I need the socket that a model catamaran's turning rig stands in. Measure down the mast's axis from the underside of the rig's thrust collar.

Two bought acetal bushes guide the rig, one in each end of your part. Each is 16 mm outside and 12 long, including a 22 x 1 flange that stays outside; the upper flange carries the collar. Two horizontal plywood plates, 3 thick, hold the socket, with the axis leaning 13° from upright. They cross the axis at 6.3 to 9.4 and at 36.1 to 39.2. Below them there is free room down to 110. The rig's journal will be cut to suit your length.

The sails push 12 N sideways, 537 above the collar's underside. When the boat is lifted by its mast, 60 N pushes up on the lower flange. It's splashed constantly. We build 40 a year.

The side load becomes a couple between the bushes, so their spacing matters most. I let the tube run well below the lower plate: 83 long, which puts the middles of the bushes' lengths inside it 72 apart. The upper one then carries 12 x 615 / 72 = 103 N. Stopping at the lower plate would leave 27 between them and raise that to 252 N.

The bore is 16, reamed for the pressed bushes. With a 1 mm wall the outside is 18. The lower bush's 91 N bends the tube where it leaves the lower plate: 91 x 39.3 = 3.6 N m on 215 mm³, or 17 MPa. The 60 N lift puts about 0.2 MPa on the glue in the two plates.

Aluminium 6061-T6 tube, turned to length and painted, stands the wet. Bevels of 0.3 at both ends lead the bushes in. The tube is open right through, so it drains.

The part in build123d (millimetres):

```python
"""Mast tube. z runs up the mast's axis from the tube's lower end, which lies 84 below the collar's underside."""

from build123d import *

TUBE_BEVEL = 0.3
SOCKET_D = 18
SOCKET_BORE = 16
SOCKET_LENGTH = 84
MAST_BUSH_FLANGE = (22, 1)
UPRIGHT = (Align.CENTER, Align.CENTER, Align.MIN)
outside = SOCKET_D
bore = SOCKET_BORE
length = SOCKET_LENGTH - MAST_BUSH_FLANGE[1]
bevel = TUBE_BEVEL

with BuildPart() as piece:
    Cylinder(outside / 2, length, align=UPRIGHT)
    if bore:
        Hole(bore / 2)
    if bevel:
        chamfer(piece.edges().filter_by(GeomType.CIRCLE), bevel)

result = piece.part
```
